Two adjustable end stops of a swivel drive sit on this ring. It guides them, locks them and shows their angle. Datum: the ring's outer face, z inward.

- The housing lies at z = 14.5, with an 80.9 mm pilot from z = 13 and a 50.5 mm boss in the middle that reaches z = 0. From z = 5.8 inward the boss narrows to 43 mm; the clamp pieces bear on the lip this leaves and on the ring, so both must end at z = 5.8. Four M5 x 45 screws at radius 46.5, 45° to the vertical, hold ring and housing; they need 9 mm or more of thread from z = 40. A 4 mm dowel stands at the top, at radius 46.5.
- Each stop slides round in the gap outside the boss on tongues that end at radius 32.45. Its clamp piece, 6 mm thick and reaching radius 40, is drawn up from below and must drop 1.1 mm to come free.
- The clamp piece has nine teeth at 3° pitch, 0.5 mm high with 45° flanks, between radius 33.3 and 36.8.
- A landing turns a stop with 30 N m.
- A 4 mm spring pin at the top, at radius 40, parts the stops.
- The drive swings 270°. Yearly need: 1,500.

I turn it from 6061 tube, 110 mm outside and 60 mm inside, since the middle is open anyway. That leaves 2.5 mm a side to turn off, down to 105 and 65 mm. The bore leaves the tongues 0.05 mm of play.

Underneath, a groove of 81 mm leaves a lip 5.8 mm thick. Stop and clamp piece squeeze this lip between them, so the screw's pull doesn't bend it. From the lip to the housing's pilot there are 7.2 mm: 6 for the clamp piece, 1.1 for its release and 0.1 spare.

Under the lip, 120 notches are cut, one every 3° and 0.7 mm deep. The teeth are 0.5 mm high, so they don't reach the bottom and the clamp piece lies flat on the lip. 30 N m at radius 35 is about 860 N over nine teeth, which aluminium takes even without the help of friction.

The scale is engraved on the face over 270°, with longer marks at 10° and 30°, and breaks off near the screws. The M5 heads are sunk 5.5 mm, so the stops pass over them.

The part in build123d (millimetres):

```python
"""Scale ring."""

from math import cos, radians, sin, tan
from build123d import *

SWIVEL = 270
LIP_X = 5.8  # depth of the clamp groove's lips
HOUSING_X = 14.5
DRILL_POINT = tan(radians(20))  # height of a 140 degree point over its radius
SCREWS = {5: (4.2, 5.5, 10, 0.8), 6: (5, 6.6, 11, 1)}
DOWEL_D = 4
DOWEL_DEPTH = 5.5
DOWEL_EDGE = 0.4
DOWEL_RUN_OUT = 0.7  # drilled beyond the reamer


def section(origin, *rows):
    """Rows (diameter, station, edge) as seen from a piece's own origin."""
    return [(d, round(x - origin, 3), edge[0] if edge else 0) for d, x, *edge in rows]


def polar(radius, angle):
    """A place at that angle from the top (+y), toward +x."""
    return radius * sin(radians(angle)), radius * cos(radians(angle))


BOLT_R = 46.5
RING_BOLTS = [polar(BOLT_R, a) for a in (45, 135, 225, 315)]
HEAD_DEPTH = {5: 5.5, 6: 6.8}
RING_DOWEL = polar(BOLT_R, 0)
RING_D, RING_BORE = 105, 65
RING_ROOM = 81  # the groove for the clamp pieces
RING_OUT = section(0, (RING_D, 0, 0.7), (RING_D, 12, 0.3), (101, 12), (101, HOUSING_X, 0.3))
RING_IN = section(0, (RING_BORE, 0, 0.2), (RING_BORE, LIP_X), (RING_ROOM, LIP_X), (RING_ROOM, HOUSING_X, 0.4))
TICK_R = {1: (45.4, 47.7), 10: (44.2, 47.7), 30: (45.4, 50.1)}  # every so many degrees: from, to
TICK_DEPTH, TICK_ANGLE, TICK_CLEAR = 0.3, 60, 7
TICKS = [(a, *TICK_R[30 if a % 30 == 0 else 10 if a % 10 == 0 else 1]) for a in range(45, 45 + SWIVEL)
         if TICK_CLEAR <= (a - 45) % 90 <= 90 - TICK_CLEAR]
PIN_R = 40
PIN_D = 4
TOOTH_PITCH, NOTCH_DEPTH, NOTCH_END = 3, 0.7, 37  # locking teeth under the ring
DOWN = (Align.CENTER, Align.CENTER, Align.MAX)


def half_section(outside, inside=None):
    """The sketch of a turned piece, with its chamfers and radii."""
    rows = outside + (inside[::-1] if inside else [(0, outside[-1][1], 0), (0, outside[0][1], 0)])
    with BuildSketch(Plane.XZ) as sketch:
        Polygon(*[(d / 2, z) for d, z, _ in rows], align=None)
        for d, z, edge in rows:
            if edge:
                corner = sketch.vertices().sort_by_distance((d / 2, z, 0))[0]
                chamfer(corner, edge) if edge > 0 else fillet(corner, -edge)
    return sketch.sketch


def drilled(*steps, point=True):
    """What the drills take out of a blind hole, from z = 0 down: (diameter, depth) for each step."""
    rows, top = [(0, 0)], 0
    for d, depth in steps:
        rows += [(d / 2, -top), (d / 2, -depth)]
        top = depth
    with BuildPart() as hole:
        with BuildSketch(Plane.XZ):
            Polygon(*rows, (0, -top - point * DRILL_POINT * steps[-1][0] / 2), align=None)
        revolve(axis=Axis.Z)
    return hole.part


def front_face(z):
    return Plane.XY.offset(z)


def rear_face(z):
    """The plane at z, looking rearward; see from_rear for places on it."""
    return Plane((0, 0, z), x_dir=(1, 0, 0), z_dir=(0, 0, -1))


def from_rear(*places):
    return [(x, -y) for x, y in places]


def dowel_hole(depth=DOWEL_DEPTH, play=0):
    d = DOWEL_D + play
    with BuildPart() as hole:
        add(drilled((d, depth), (d - 0.2, depth + DOWEL_RUN_OUT)))
        Cone(d / 2, d / 2 + DOWEL_EDGE, DOWEL_EDGE, align=DOWN)
    return hole.part


def screw_seat(size, through):
    """Counterbore and clearance hole for a socket screw."""
    return drilled((SCREWS[size][2], HEAD_DEPTH[size]), (SCREWS[size][1], through), point=False)


def tick(start, end):
    half = TICK_DEPTH * tan(radians(TICK_ANGLE / 2))
    with BuildPart() as groove:
        with BuildSketch(Plane.XZ.offset(-start)):
            Polygon((-2 * half, -TICK_DEPTH), (2 * half, -TICK_DEPTH), (0, TICK_DEPTH), align=None)
        extrude(amount=start - end)
    return groove.part


def notch():
    """One gap between the ring's locking teeth, with the cutter's run-out."""
    with BuildPart() as groove:
        with BuildSketch(Plane.XZ.offset(-NOTCH_END)):
            Polygon((0, -NOTCH_DEPTH), (NOTCH_DEPTH, 0), (-NOTCH_DEPTH, 0), align=None)
        extrude(amount=NOTCH_END - RING_BORE / 2 + 1)
        with BuildSketch(Plane.XZ.offset(-NOTCH_END)):
            Polygon((0, -NOTCH_DEPTH), (NOTCH_DEPTH, 0), (0, 0), align=None)
        revolve(axis=Axis((0, NOTCH_END, 0), (0, 0, 1)), revolution_arc=180)
    return groove.part


with BuildPart() as ring:
    revolve(half_section(RING_OUT, RING_IN), Axis.Z)
    with Locations(rear_face(0)):
        with Locations(*RING_BOLTS):
            add(screw_seat(5, HOUSING_X), mode=Mode.SUBTRACT)
        with Locations(*from_rear((0, PIN_R))):
            add(drilled((PIN_D, LIP_X + 0.5)), mode=Mode.SUBTRACT)
    with Locations(front_face(HOUSING_X)), Locations(RING_DOWEL):
        add(dowel_hole(), mode=Mode.SUBTRACT)
    for length in TICK_R.values():
        with Locations(*[Rot(0, 0, -angle) for angle, *reach in TICKS if tuple(reach) == length]):
            add(tick(*length), mode=Mode.SUBTRACT)
    with Locations(front_face(LIP_X)), PolarLocations(0, 360 // TOOTH_PITCH):
        add(notch(), mode=Mode.SUBTRACT)

result = ring.part
```
